This is the rear body of a 32 A site plug. The hand holds it and the wiring lies inside. Lengths run back from its 72 mm front rim.
- Front spigot: 64 mm thread, eight starts, 20 mm lead, from 5.5 to 14 mm. Ahead of it, at 3 mm, a 2 mm O-ring in a 61 mm groove.
- Front collar: 72 mm across, closes on the rim. A pocket in its rear face, 2.8 mm deep and open outward from 33.2 mm radius, takes the locked slide and a stop on the rim. Seen from the front, it runs from 9.5° on the 9 o'clock side of 6 o'clock to 29° on the 3 o'clock side.
- Terminal block inside: 49 mm across, to 27.4 mm.
- Lock slide at 6 o'clock: 8 mm wide, 10 mm foot 33.6 mm from the axis, 3.5 mm stroke, sprung 0.8 mm teeth 26.5 mm back when locked; captive.
- Cable seal: groove 30.8 mm across, 2.5 mm wide.
- Cable clamp: 50.5 mm skirt, 20 mm into the tail, with four slots outward from 21.4 mm radius, 2.4 mm wide at the tail's end and 2.8 mm at the skirt's front; slides 9.5 mm, mustn't turn.
- Cable nut: turns on the tail; ridge bore 58.8 mm; 300 N rearward.
- Socket lid's hook: 12 o'clock, 50 mm back, reaching in to 35 mm radius.
- Outdoors; 200,000 a year.

The body takes knocks outdoors and needs a thread, guides and a snap bead in one piece, so I mould it in PA6. The waist is about 56 mm across, with side walls of 2.5 to 3.4 mm, 0.8 mm less in the sunk band.

The O-ring's seat is 64.2 mm wide, leaving 1.6 mm for the 2 mm cord. The front thread comes off an unscrewing sleeve. A dovetail guide holds the slide, with two pairs of notches 3.5 mm apart. The front pair has square walls, which keep the slide captive.

At the rear, a 2.5 mm wall with a 30 mm hole takes the cable seal. Four ribs, 2 mm wide at the tail's end, run in the clamp's slots and stop it turning.

The tail is 58.4 mm across with a 0.9 mm bead, which overlaps the nut's ridge by 0.7 mm all round. The lug rises to 40.3 mm and drops steeply at 49 mm, just ahead of the hook. Pockets from both sides leave a 2 mm web, so it has no thick core to sink.

CAD program (build123d, mm):

```python
"""Grip housing.

Z runs forward and the front rim is at z = -4, so a length in the brief is -4 - z. 12 o'clock is at +Y.
"""

from math import radians, tan
from build123d import *

PLAY = 0.2  # between moulded pieces
WALL = 2
DRAFT = 0.6
COLLAR_R, SEAM_Z, HEAD_Z, NECK_Z = 36, -4, -21.5, -28
HEAD_SCORE_Z = -14.5
SCORE = 0.5
JOINT_R = 32
JOINT_Z = -9.5
POCKET_R = 33.2
STOP_FROM, STOP_TO, STOP_H = 19, 27, 1.3  # meets the pocket's end if overtightened, and bars a wrong start
WAIST = [(-26, 1.4, 28.3), (-46, 1.3, 28), (-62, 0.6, 28.1), (-78, -0.2, 28.3), (-95, 0, 27.7)]
BORE = [(-24.5, 0, 27.5), (-29, 0.7, 25.7), (-72, 0.7, 25.2), (-86, 0.4, 24.7)]
LUG_RELIEF = [(-24, 21.5, 6.2), (-70, 21.5, 5.2)]
FLARE_Z, FLANGE_Z, FLANGE_R = -93, -102, 32.3
BAND_DEPTH, SIDE_SCORE_L, SIDE_SCORE_DEPTH = 0.8, 19, 0.1
BAND_EDGES = [[(-33, 32), (-34, 24.5), (-39, 19), (-50, 12.5), (-63, 4.7), (-75.5, -2.5)],
              [(-62, -2.5), (-72, -9), (-80, -15.5), (-87, -23), (-90, -32)]]
PAD_EDGES = [[(-84, -32), (-81, -25), (-69, -14.5), (-58, -7.5), (-43, 2)],
             [(-56, 2), (-48, 6.3), (-40, 9.8), (-34, 10.4), (NECK_Z - 0.5, 7.5)]]
PIMPLE_R, PIMPLE_H = 0.75, 0.35
PAD_ROWS, PAD_ROW, PAD_STEP = 20, 2.5, 6  # rows, mm between them, degrees within a row
LUG_FLANK = [(3, 41), (3.8, 30, 3), (12, 25.5)]  # (x, y)
LUG = [(-24, 26), (-47, 40.3, 1.2), (-53, 40.3, 1.2), (-53.7, 34, 1), (-60, 31.4, 5), (-78, 26)]
LUG_POCKET = [(-38.5, 31, 0.4), (-48.3, 38.3, 0.6), (-51.4, 38.3, 0.6), (-52, 33.2, 0.6), (-60, 30.2, 0.3)]
BLOCK_W, BLOCK_Z = 14, -38
SLIDE_W = 8
SLIDE_FOOT_W = 10
SLIDE_Y = -33.6
SLIDE_END_Z = -31.8
SLIDE_STROKE = 3.5
TOOTH_Z, TOOTH_H = -30.5, 0.8
TAIL_IN_R, TAIL_R, TAIL_Z, BEAD_Z, BEAD, BEAD_FLANK = 27.2, 29.2, -111, -105, 0.9, 30  # the nut's bearing
RIBS, RIB_W, RIB_R = 4, 2, 23
PASSAGE_R = 15
WALL_Z = BORE[-1][0]
SEAL_Z = -88.5


def outline(plane, *corners):
    """A polygon on the plane; a corner's third number rounds it."""
    with BuildSketch(plane) as sketch:
        with BuildLine():
            Polyline([c[:2] for c in corners], close=True)
        make_face()
        for u, v, radius in (c for c in corners if len(c) == 3):
            fillet(sketch.vertices().sort_by_distance((u, v))[0], radius)
    return sketch.sketch


def mirrored(side):
    """The corners of a symmetric outline, from those of one side."""
    return side + [(-u, *rest) for u, *rest in reversed(side)]


def section(*corners):
    """Half a section, (radius, z), to revolve."""
    return outline(Plane.XZ, *corners)


def lean(length, angle=DRAFT):
    return abs(length) * tan(radians(angle))


def tube(rows, less=0, ruled=False):
    """A solid lofted through round rows."""
    return Solid.make_loft([Wire.make_circle(r - less, Plane((0, y, z), (0, 1, 0))) for z, y, r in rows], ruled)


def score(radius, z):
    """A fine line across the top of a round face, running out toward the sides."""
    with BuildPart() as line:
        with BuildSketch(Plane.XY.offset(z)):
            Circle(radius + 1)
            with Locations((0, -3 * SCORE)):
                Circle(radius + 2 * SCORE, mode=Mode.SUBTRACT)
        extrude(amount=-SCORE)
    return line.part


def pimple(point, angle):
    """A ball sunk in a round face, which looks outward at that angle."""
    return Pos(point) * Rot(Z=angle + 180) * Pos(PIMPLE_R - PIMPLE_H, 0) * Solid.make_sphere(PIMPLE_R)


def dovetail(z, play=0):
    """The section of the slide, or with play of its guide."""
    foot, neck = SLIDE_FOOT_W / 2 + play, SLIDE_W / 2 + play
    side = [(foot, SLIDE_Y + play), (foot, SLIDE_Y - 0.6 - play / 2), (neck, SLIDE_Y - 1.4 - play / 2), (neck, -COLLAR_R - 1)]
    return outline(Plane.XY.offset(z), *mirrored(side))


def slide_guide():
    """The slide's room in the grip, which widens toward the seam for draft."""
    with BuildPart() as guide:
        loft([dovetail(HEAD_Z, PLAY / 2).face(), dovetail(SEAM_Z, PLAY / 2 + lean(SEAM_Z - HEAD_Z)).face()], ruled=True)
    return guide.part


def tooth(z, play=0, ramp=0):
    """A pair of the slide's teeth, or their notches: square in front unless ramped, and sloped behind."""
    root, tip = SLIDE_W / 2, SLIDE_W / 2 + TOOTH_H + play
    return mirrored([(root, z + play + ramp), (tip, z + play), (tip, z - 0.5), (root, z - 1.2 - play)])


def guide_ribs(radius, width):
    """The grip's ribs that guide the cable clamp."""
    with BuildPart() as ribs:
        with BuildSketch(Plane.XY.offset(TAIL_Z)), PolarLocations(radius, RIBS):
            Rectangle(TAIL_R - radius, width, align=(Align.MIN, Align.CENTER))
        extrude(amount=SEAL_Z - TAIL_Z, taper=-DRAFT)
    return ribs.part


def pad_pimples(waist, pad):
    """Staggered rows round the waist, as far as they lie within the pad's outline."""
    balls = []
    for row in range(PAD_ROWS):
        z = NECK_Z - PAD_ROW * (row + 1)
        ring = (waist & Face.make_rect(99, 99, Plane.XY.offset(z))).bounding_box()
        for step in range(360 // PAD_STEP):
            angle = PAD_STEP * (step + row % 2 / 2)
            point = ring.center() + Vector(ring.size.X / 2, 0).rotate(Axis.Z, angle)
            on_block = z > BLOCK_Z - 1 and abs(point.X) < BLOCK_W / 2 + 1
            side = (0, point.Y, z)
            if pad.is_inside(side) and pad.outer_wire().distance_to(side) > PIMPLE_R and not on_block:
                balls.append(pimple(point, angle))
    return balls


waist = tube(WAIST)
with BuildSketch(Plane.ZY) as pad:
    with BuildLine():
        rear, front = Spline(PAD_EDGES[0]), Spline(PAD_EDGES[1])
        Line(rear @ 1, front @ 0)
        Polyline(front @ 1, ((front @ 1).X, (rear @ 0).Y), rear @ 0)
    make_face()
with BuildPart() as band:  # the sunk zigzag round the pad
    with BuildSketch(Plane.ZY):
        with BuildLine():
            edges = [Spline(points) for points in BAND_EDGES + PAD_EDGES]
            for a, b in zip(edges, edges[1:]):
                Line(a @ 1, b @ 0)
            Polyline(edges[-1] @ 1, ((edges[-1] @ 1).X, (edges[0] @ 0).Y), edges[0] @ 0)
        make_face()
    extrude(amount=COLLAR_R, both=True)
    add(tube(WAIST, BAND_DEPTH), mode=Mode.SUBTRACT)
with BuildPart() as seam:  # a fine line on each side, from the band to the flange
    with Locations((0, 0, FLARE_Z + 1)):
        Box(2 * COLLAR_R, SCORE, SIDE_SCORE_L, align=(Align.CENTER, Align.CENTER, Align.MIN))
    add(tube(WAIST, SIDE_SCORE_DEPTH), mode=Mode.SUBTRACT)
with BuildPart() as block:  # houses the slide's detent
    revolve(section((20, HEAD_Z + 4), (COLLAR_R - 0.1, HEAD_Z + 4), (COLLAR_R - 0.4, BLOCK_Z, 2), (20, BLOCK_Z - 0.5)))
    flanks = outline(Plane.XY, *mirrored([(BLOCK_W / 2 + 1, 0), (BLOCK_W / 2, -COLLAR_R)]))
    extrude(flanks, -FLARE_Z, dir=(0, 0, -1), mode=Mode.INTERSECT)
with BuildPart() as lug:  # its flanks sweep out into the waist
    extrude(outline(Plane.ZY, *LUG), COLLAR_R, both=True)
    flanks = outline(Plane.XY, *mirrored(LUG_FLANK))
    extrude(flanks, -FLARE_Z, dir=(0, 0, -1), mode=Mode.INTERSECT)
with BuildPart() as gland_room:  # the seal's hole, and the cable clamp's room with ribs that keep it from turning
    revolve(section(
        (0, WALL_Z), (PASSAGE_R, WALL_Z), (PASSAGE_R, SEAL_Z), (TAIL_IN_R - WALL - 0.1, SEAL_Z, 0.8),
        (TAIL_IN_R - WALL, FLARE_Z - 1), (TAIL_IN_R, FLARE_Z - 3), (TAIL_IN_R + PLAY, TAIL_Z), (0, TAIL_Z)))
    add(guide_ribs(RIB_R, RIB_W), mode=Mode.SUBTRACT)

with BuildPart() as grip:
    add(waist)
    add(band.part, mode=Mode.SUBTRACT)
    fillet([edge for edge in grip.edges(Select.NEW) if waist.shell().distance_to(edge @ 0.5) < 0.01], BAND_DEPTH / 2)
    revolve(section((0, SEAM_Z), (COLLAR_R, SEAM_Z, 0.4), (COLLAR_R, HEAD_Z - 0.5, 6), (30, NECK_Z + 0.5, 2), (0, NECK_Z - 2)))
    add([score(COLLAR_R, HEAD_SCORE_Z), seam.part], mode=Mode.SUBTRACT)
    # Flange, and the beaded tail that the nut turns on
    revolve(section(
        (0, FLARE_Z + 3), (27, FLARE_Z + 3), (28, FLARE_Z, 3), (FLANGE_R - 0.6, FLARE_Z - 4, 2), (FLANGE_R, FLANGE_Z, 0.5),
        (TAIL_R, FLANGE_Z), (TAIL_R, BEAD_Z), (TAIL_R + BEAD, BEAD_Z - lean(BEAD, BEAD_FLANK)), (TAIL_R + BEAD, BEAD_Z - 2 * BEAD),
        (TAIL_R - 0.3, TAIL_Z), (0, TAIL_Z)))
    add(block.part)
    # Lug for the socket's lid, pocketed from both sides
    add(lug.part)
    for side in (1, -1):
        extrude(outline(Plane.ZY.offset(side * WALL / 2), *LUG_POCKET), 6, dir=(-side, 0, 0), mode=Mode.SUBTRACT)
    # Mouth with seal seat, thread and stop, and the wiring room
    revolve(section(
        (0, SEAM_Z), (JOINT_R + 0.72, SEAM_Z), (JOINT_R + 0.12, SEAM_Z - 1.8), (JOINT_R + 0.08, JOINT_Z + 0.5), (JOINT_R, JOINT_Z),
        (JOINT_R, HEAD_Z + 1), (BORE[0][2], BORE[0][0]), (0, BORE[0][0])), mode=Mode.SUBTRACT)
    inner, outer = POCKET_R + PLAY, COLLAR_R - 0.5
    stop = section((inner, SEAM_Z), (inner, SEAM_Z + STOP_H), (outer, SEAM_Z + STOP_H), (outer, SEAM_Z))
    revolve(Rot(Z=270 + STOP_FROM) * stop, revolution_arc=STOP_TO - STOP_FROM)
    add([tube(BORE, ruled=True), tube(LUG_RELIEF)], mode=Mode.SUBTRACT)
    add(gland_room.part, mode=Mode.SUBTRACT)
    # The slide's guide, its two pairs of notches and the block's hollow
    add(slide_guide(), mode=Mode.SUBTRACT)
    end = SLIDE_END_Z - SLIDE_STROKE - 2 * PLAY
    with BuildSketch(Plane.XZ.offset(-SLIDE_Y - PLAY / 2)):
        with Locations((0, (HEAD_Z + end) / 2)):
            Rectangle(SLIDE_W + 2 * PLAY, HEAD_Z - end)
        Polygon(*tooth(TOOTH_Z, 0.05), align=None)  # its square wall keeps the slide captive
        Polygon(*tooth(TOOTH_Z - SLIDE_STROKE, 0.05, 1), align=None)
    extrude(amount=4, mode=Mode.SUBTRACT)
    with Locations((0, SLIDE_Y, (NECK_Z + WALL + end) / 2)):
        Box(SLIDE_W + 2 * PLAY, 11, NECK_Z + WALL - end, mode=Mode.SUBTRACT)
    add(pad_pimples(waist, pad.sketch.face()))

result = grip.part
```
